- Gives an energy chain's end bracket something solid to screw to. One anchor is on a foam cutter's base, the other under its moving table.
- Base: it lies beneath a 2 mm sheet tray, 70 wide, and the bracket stands in the tray.
- Table: it lies beneath a tube 40 wide that runs across the chain, and the bracket hangs directly below it.
- Bracket: 50 wide, with a 3 mm floor and two M4 x 12 screws 28 apart across the chain, centred on the anchor.
- Each place also needs an M4 earth point for a ring terminal. It must stay free of tray and bracket.
- Load: the chain's pull, some tens of newtons, back and forth.
- 80 a year.

Sheet of 2 mm holds an M4 thread badly, and screws should not end in a closed tube. A thick plate solves both, and one shape can serve both places.

It is 10 mm S235. Under the table the M4 x 12 screw passes the bracket's 3 mm floor and has 9 mm left, which stays inside the plate. On the base it also passes the tray, and 7 mm remain.

The plate is 50 mm wide along the chain, so it stands out 5 mm on both sides of the 40 mm tube and leaves a ledge for the weld. It is 140 mm long across the chain, so it stands out 35 mm on both sides of the tray. The earth thread sits on that free end, 58 mm from the middle.

The outline is laser-cut, the edges are tumbled, and three M4 holes are tapped in a jig.

The part in CadQuery (millimetres):

```python
"""Chain anchor. One end of the energy chain is screwed to it."""

import cadquery as cq


def row(pitch, count, middle=0):
    return [middle + pitch * (k - (count - 1) / 2) for k in range(count)]


CHAIN_SCREWS = [(u, 0) for u in row(28, 2)]
CHAIN_ANCHOR = (140, 50, 10)
CHAIN_EARTH = (58, 0)


def plate(size, *holes):
    """A rectangular plate; each set of holes is its points and diameter."""
    part = cq.Workplane("XY").box(*size, centered=(True, True, False))
    for points, d in holes:
        part = part.cut(
            cq.Workplane("XY").pushPoints(points).circle(d / 2).extrude(size[2])
        )
    return part


result = plate(CHAIN_ANCHOR, ([*CHAIN_SCREWS, CHAIN_EARTH], 4))
```
